Nitrogen has to travel from a spacecraft's hull to a radiator beside it, and back through a second, identical passage. Design that passage; four a year.

Distances are from the craft's axis, along the passage. The hull is a cylinder of 530 mm outer radius with a 3 mm wall; the passages pierce it 60 mm to either side of the middle. The radiator's near wall is 2 mm thick. It crosses the passage's centre line at 584 mm and leans 25 degrees. The far wall is 17 mm behind it, and the gas must be able to turn there.

The flow is 3.5 l/s at 1 bar, with vacuum outside. A blower with 300 Pa to spare is plugged into one passage by a round spigot, 19.9 mm across and 15 mm long. Both walls are aluminium 5052, and every joint must be gas-tight.

The blower's spigot wants a 20 mm round bore, so a piece of 24 × 2 mm tube is enough. The gas moves at 3.5 l/s over 314 mm², or 11 m/s. That is a dynamic pressure of about 70 Pa, so entry and exit losses stay within the blower's 300 Pa.

The 2 mm wall isn't there for the pressure, which stresses it by only 0.5 MPa. It matches the radiator's wall and can be welded without burning through. Aluminium 6063 is the usual tube alloy and welds to 5052.

The length is 71 mm, from 520 to 591 mm, with both ends sawn square. At the hull it stands 2 to 5 mm inside the curved wall. At the leaning radiator wall it comes through by 1 mm on one side and 12 mm on the other, so the wall meets the tube all round. The far wall is already on by then and shuts that end in, so the weld is laid from outside, where about 50 mm of tube or more stands free between hull and radiator. At least 6 mm remains to the far wall, where the gas turns.

The model, in FreeCAD:

```python
"""Cooling duct, along z. z = 0 is its end inside the hull, 520 mm from the craft's axis."""

import FreeCAD as App
import Part
from FreeCAD import Vector

DUCT_D = 24
DUCT_T = 2
DUCT_L = 71

outer = Part.makeCylinder(DUCT_D / 2, DUCT_L)
inner = Part.makeCylinder(DUCT_D / 2 - DUCT_T, DUCT_L)

result = outer.cut(inner)
Part.show(result)
```
